- Holds the motor at the back of a robot arm's joint and carries what sits behind it. 200 a year, two per robot.
- Datum: the face against the joint's front flange, depth rearward.
- Front flange: 70 mm spigot, 2.5 deep; six M4 threads on a 78 mm circle, 8 mm used.
- Stator: 70 mm, depth 6 to 27. Windings of 65.5 mm diameter reach 32.
- Rear rotor bearing: 37 x 7 mm, depth 32 to 39, pushed forward by a 0.5 mm wave washer behind it.
- Brake and encoder seat at depth 40.5: three M3 screws on a 48 mm circle. Three M3 standoffs on 62 mm carry a board. Motor leads pass at radius 26.
- It must pass an 85.6 mm bore.
- Loads: 1.5 N m peak from the motor, 0.8 N m from the brake. The motor's heat leaves through this part.

Stator and rear bearing must share one axis, or the motor's air gap runs uneven. A cup lets both seats be turned in one chucking. It is 6061-T6, which leads the motor's heat outward and threads easily.

The outside is 85 mm, 0.3 mm a side inside the bore it passes. The stator is glued into a 70.05 mm bore, against a ledge at depth 27. The same bore takes the flange's spigot, so no second fit is needed.

The bearing seat is 37.024 mm, a sliding fit, because the wave washer has to move the outer ring. A 1 mm lip behind holds the washer.

Six M4 x 40 screws run the length of the wall, with 1.7 mm of metal inside them and 1.2 mm outside. Their heads sit in notches 8.5 mm deep in the rear, clear of the brake. The floor is 7.5 mm thick and takes the M3 threads and the lead hole.

The part in CadQuery (millimetres):

```python
"""Motor case 25. The face against the front flange, from which depths are given, lies at z = -63; depth runs toward -z."""

import math
import cadquery as cq

CLEAR = {2.5: 2.9, 3: 3.4, 4: 4.5, 5: 5.5, 6: 6.6, 8: 9}
HEAD_ROOM = {2.5: 5, 3: 6, 4: 8}  # notches for sunk cap screws
LEAD_HOLE = 4.2

body = 85
roller = (40, 65, 10, 52, 3.8)  # the crossed roller bearing: bore, outside, width, rollers' circle, roller
clamp_t = 2  # of the plate on its inner ring
gear_w = 10
cup_l = 22
tie_pcd = 78
tie_m = 4
tie_count = 6
tie_screw = 40
stator_d = 70
stack = 21
winding = 5
bearing = ("6805", 25, 37, 7, 28.8)  # name, bore, outside, width, inner ring
seal = (32, 4)  # outside, width
rear_t = 7.5
brake_pcd = 48
lead_r = 26
post_m = 3
post_r = 31
post_count = 3

# z = 0 is the joint's output face, and the core lies below.
race_top = -8
race_end = race_top - roller[2]
boss_z = race_end - clamp_t
gear_z = boss_z - cup_l
case_z = gear_z - gear_w
front_z = case_z - seal[1]
split_z = front_z - bearing[3]
tie_head_z = split_z + 2 * tie_m - tie_screw
stack_z = split_z - 1 - winding
case_end = stack_z - stack - winding - 1
rear_z = case_end - rear_t
tie_start = 180 / tie_count


def polar(r, angle):
    return r * math.cos(math.radians(angle)), r * math.sin(math.radians(angle))


def circle_of(pcd, count, start=0):
    return [polar(pcd / 2, start + 360 * k / count) for k in range(count)]


def section(points, edge):
    """Half section (r, z) of a round piece, with its square outer corners broken by edge."""
    turn = sum(a[0] * b[1] - a[1] * b[0] for a, b in zip(points, points[1:] + points[:1]))
    corners = []
    for before, here, after in zip(points[-1:] + points[:-1], points, points[1:] + points[:1]):
        a, b = cq.Vector(*here) - cq.Vector(*before), cq.Vector(*after) - cq.Vector(*here)
        if a.cross(b).z * turn > 0 and min(a.Length, b.Length) > 2.4 * edge:
            for corner in (cq.Vector(*here) - a.normalized() * edge, cq.Vector(*here) + b.normalized() * edge):
                corners.append((corner.x, corner.y))
        else:
            corners.append(here)
    return cq.Workplane("XZ").polyline(corners).close()


def drill(points, d, z0, z1):
    """Holes of diameter d at points, between two levels."""
    return cq.Workplane("XY", origin=(0, 0, z0)).pushPoints(points).circle(d / 2).extrude(z1 - z0)


def head_notches(z0, z1):
    """Room for cap screws' heads, milled in from the rim."""
    return (
        cq.Workplane("XY", origin=(0, 0, z0))
        .polarArray(tie_pcd / 2 + 8, tie_start, 360, tie_count)
        .slot2D(16 + HEAD_ROOM[tie_m], HEAD_ROOM[tie_m])
        .extrude(z1 - z0)
    )


def make_motor_case():
    """A cup: the stator is glued into its bore, and its floor holds the rear bearing and carries brake, encoder and board."""
    stator, seat, past = stator_d / 2 + 0.025, bearing[2] / 2 + 0.012, stack_z - stack
    profile = [
        (stator, split_z), (body / 2, split_z), (body / 2, rear_z), (seat - 2, rear_z),
        (seat - 2, rear_z + 1), (seat, rear_z + 1), (seat, case_end),
        (stator - 1.5, case_end), (stator - 1.5, past), (stator, past),
    ]
    return (
        section(profile, 0.3)
        .revolve(360, (0, 0, 0), (0, 1, 0))
        .cut(head_notches(rear_z, tie_head_z))
        .cut(drill(circle_of(tie_pcd, tie_count, tie_start), CLEAR[tie_m], tie_head_z, split_z))
        .cut(drill(circle_of(2 * post_r, post_count) + circle_of(brake_pcd, 3), post_m, rear_z, case_end + 1.1))
        .cut(drill([(-lead_r, 0)], LEAD_HOLE, rear_z, case_end))
    )


result = make_motor_case()
```
